In a gear shaper's stroke-positioning drive, bronze bushes of 75.015 mm outside diameter lie half sunk in flat iron seats, and a cap must hold each one down and grip it. The seat is 52 mm wide and at least 325 mm long, level with the bush's axis and centred on it, with 100 mm of free height above; the bush's 120 mm flange lies outside, and its six M8 screws stand on a 100 mm circle, at 30 degrees to the seat and every 60 degrees from there. When the servo runs the arm on to its stops, the ball screw pulls with 75 kN, so each of its two caps is lifted with 37 kN; 60 caps are needed a year, for use in oil mist.

The cap has to grip a round bush and resist 37 kN of lift, so I mill it from C45 flat bar, 288 x 52 x 88 mm. Its underside has half of a 75 mm bore, which nips the bush by 0.015 mm.

Twelve M10 screws hold it down, six on each side, at 3.1 kN each from the lift. Their heads sit in deep counterbores, 52 mm above the seat.

Over the bore 50.5 mm of steel remains. Taken as a beam between the innermost screws, 128 mm apart, it sees 37,300 x 128/4 = 1.19 million N mm. With the bush screw's hole taken off, that is about 60 MPa.

The bush centres the cap, so two 10.03 mm holes slip over 10 mm dowels that are fitted only after the screws. Three M8 threads in the outer face take the upper half of the bush's screws.

The model, in build123d:

```python
"""Cap block."""

import math
from build123d import *

BLOCK_L, BLOCK_W, BLOCK_H, BLOCK_SEAT = 288, 52, 88, 52
BLOCK_SCREW_X, BLOCK_SCREW_Y, BLOCK_DOWEL_X = (64, 98, 131), 12.5, 114.5
BLOCK_R, BLOCK_TOP_R, BLOCK_DOWEL_SINK = 4, 3, (16, 58)
BUSH_D = 75
BUSH_T = 18
BUSH_PCD = 100
BUSH_SCREW_ANGLE = 30
PITCH = {3: 0.5, 4: 0.7, 5: 0.8, 6: 1, 8: 1.25, 10: 1.5, 12: 1.75, 14: 2, 16: 2}
CLEAR = {3: 3.4, 4: 4.5, 5: 5.5, 6: 6.6, 8: 9, 10: 11, 12: 13.5, 16: 17.5}
SINK = {3: 6, 4: 8, 5: 10, 6: 11, 8: 14, 10: 18, 12: 20}
DOWEL_SLIP = 10.03
CUT = Mode.SUBTRACT
ABOVE, BELOW = (Align.CENTER, Align.CENTER, Align.MIN), (Align.CENTER, Align.CENTER, Align.MAX)
NEAR = Rot(90, 0, 0)


def lift(z):
    return Pos(0, 0, z)


def polar(radius, angle):
    return radius * math.cos(math.radians(angle)), radius * math.sin(math.radians(angle))


def about(middle, width):
    return middle - width / 2, middle + width / 2


def size(span):
    return abs(span[1] - span[0])


def bolt_circle(pcd, count, z=0, start=0):
    return [Pos(*polar(pcd / 2, start + 360 * k / count), z) for k in range(count)]


def on(frames, places):
    """Each of the places in each of the frames."""
    return [frame * place for frame in (frames if isinstance(frames, list) else [frames]) for place in places]


BLOCK_SCREWS = [Pos(a * x, b * BLOCK_SCREW_Y, BLOCK_SEAT) for a in (-1, 1) for x in BLOCK_SCREW_X for b in (-1, 1)]
BLOCK_DOWELS = [Pos(a * BLOCK_DOWEL_X, 0, 0) for a in (-1, 1)]
BUSH_SCREWS = bolt_circle(BUSH_PCD, 6, BUSH_T - 9, BUSH_SCREW_ANGLE)
BLOCK_FACE = Pos(0, -BLOCK_W / 2, 0) * NEAR


def across(axis, span):
    """The sketch plane of a feature that runs along the axis over the span."""
    low, high = sorted(span)
    return {"x": Plane.YZ.offset(low), "y": Plane.XZ.offset(-high), "z": Plane.XY.offset(low)}[axis]


def prism(axis, span, points, radius=0, mode=Mode.ADD):
    plane = across(axis, span)
    with BuildSketch(plane) as outline:
        Polygon(*points, align=None)
        if radius:
            fillet(outline.vertices(), radius)
    extrude(outline.sketch, amount=size(span), dir=plane.z_dir, mode=mode)


def block(x, y, z, radius=0, axis="z", mode=Mode.ADD):
    """A box; its edges along the axis are rounded."""
    span, (a0, a1), (b0, b1) = {"x": (x, y, z), "y": (y, x, z), "z": (z, x, y)}[axis]
    prism(axis, span, [(a0, b0), (a1, b0), (a1, b1), (a0, b1)], radius, mode)


def turned(points, mode=Mode.ADD, rounded=(), radius=0):
    """A profile of (radius, z), revolved about z; some of its corners may be rounded."""
    with BuildSketch(Plane.XZ) as section:
        Polygon(*points, align=None)
        if rounded:
            fillet([section.vertices().sort_by_distance(corner)[0] for corner in rounded], radius)
    revolve(section.sketch, Axis.Z, mode=mode)


def stepped(steps, edge=0, mode=Mode.ADD):
    """A stepped shaft or bore along z, both ends chamfered by edge."""
    rim = [(d / 2, z) for d, *span in steps for z in span]
    (r0, z0), (r1, z1) = rim[0], rim[-1]
    if edge:
        rim = [(r0 - edge, z0), (r0, z0 + edge), *rim[1:-1], (r1, z1 - edge), (r1 - edge, z1)]
    turned([(0, z0), *rim, (0, z1)], mode)


def drill(places, diameter, depth, align=BELOW):
    with Locations(*places):
        Cylinder(diameter / 2, depth, align=align, mode=CUT)


def tap(places, thread, length):
    """Tapped holes for screws of that length under the head."""
    depth = math.ceil(length + 1.5 * PITCH[thread])
    with BuildPart() as hole:
        stepped([(round(thread - PITCH[thread] + 0.01, 1), -math.ceil(depth + 3 * PITCH[thread]), -depth), (thread, -depth, 0)])
    with Locations(*places):
        add(hole.part, mode=CUT)


def clear(places, thread, depth, sink=0):
    """Clearance holes under the heads, and counterbores over them."""
    drill(places, CLEAR[thread], depth)
    if sink:
        drill(places, SINK[thread], sink, ABOVE)


dowels = on(lift(BLOCK_H), BLOCK_DOWELS)
with BuildPart() as cap:
    block(about(0, BLOCK_L), about(0, BLOCK_W), (0, BLOCK_H), BLOCK_R)
    fillet(cap.faces().sort_by(Axis.Z)[-1].edges(), BLOCK_TOP_R)
    drill([BLOCK_FACE], BUSH_D, BLOCK_W)
    clear(BLOCK_SCREWS, 10, BLOCK_SEAT, BLOCK_H)
    drill(dowels, *BLOCK_DOWEL_SINK)
    drill(dowels, DOWEL_SLIP, BLOCK_H)
    tap(on(BLOCK_FACE, BUSH_SCREWS[:3]), 8, 25)

result = cap.part
```
